Until it is installed, a gas drying cartridge must stay full of dry nitrogen for a year on the shelf. This part blanks one of its two ports and is later pulled out by hand. Distances are from the port's mouth.

- Port, cold-drawn 316L: a conical seat, 20° a side, 8.4 mm at the mouth, runs down to a 6.45 mm socket that ends 8 mm in.
- The seat must stay good for the ferrules that use it afterwards.
- A 7/16-20 nut holds the part. The nut's inner shoulder must end up 3.2 mm outside the mouth and its outer face 5.4 mm outside. Inside it is 9.9 mm across, with a 6.6 mm hole through the end.
- The nut is tightened to 15 N m, a thrust of about 6.75 kN.
- No rubber or plastic, which would pass water vapour.
- 2,000 a year, two for each cartridge.

Metal must seal on metal without spoiling the seat, so the plug has to be the softer side. I turn it from annealed 316 bar, in one piece.

Its cone matches the seat's 20° for only 1.2 mm, from 7 to 7.9 mm across, then falls back to about 13° and lies clear. With friction of 0.2 this band, 10.2 mm² in projection, bears about 430 MPa, roughly twice the yield of annealed 316, so it beds in on the harder seat.

A pilot, 6.35 mm across and 5 mm long, lines the cone up and stops 1.1 mm short of the socket's end, so only the cone can bear. Pilot and cone are finished in one cut to keep them true.

The 9.2 mm head clears the nut's inside, and its back face takes the thrust. A 6.35 mm tail fills the nut's hole and ends flush. With the nut off, 5.4 mm stands out of the port to pull by.

CAD program (CadQuery, mm):

```python
"""Plug. Keeps room air off the bed. The cone's nose is at z = 0; the nut bears behind the head, and the tail fills its hole."""

from math import radians, tan
import cadquery as cq

LINE_D = 6.35  # 1/4 in tube
SEAT_ANGLE = 20
NUT_WALL = 2.2
FERRULE_D = 9.2
FERRULE_ANGLE = 15  # a ferrule's cone; here it only sets how far behind the nose the head reaches full width
NOSE_D = 7
PLUG_PILOT_L = 5  # stays clear of the tube stop
PLUG_HEAD_L = 5.1
PLUG_BAND_L = 1.2  # only this band of its cone lies on the seat
PLUG_CHAMFER = 0.3
TAPER = 2 * tan(radians(SEAT_ANGLE))
FRONT_CONE_L = (FERRULE_D - NOSE_D) / 2 / tan(radians(FERRULE_ANGLE))
PLUG_BAND_D = NOSE_D + TAPER * PLUG_BAND_L


def half_section(*points):
    """The closed profile through (diameter, z) points, to be revolved about Z."""
    return cq.Workplane("XZ").polyline([(d / 2, z) for d, z in points]).close()


tail_end = PLUG_HEAD_L + NUT_WALL
plug = (
    half_section((0, -PLUG_PILOT_L), (LINE_D, -PLUG_PILOT_L), (LINE_D, 0), (NOSE_D, 0),
                 (PLUG_BAND_D, PLUG_BAND_L), (FERRULE_D, FRONT_CONE_L), (FERRULE_D, PLUG_HEAD_L),
                 (LINE_D, PLUG_HEAD_L), (LINE_D, tail_end), (0, tail_end))
    .revolve(360, (0, 0), (0, 1))
    .faces("<Z or >Z").edges().chamfer(PLUG_CHAMFER)
)

result = plug
```
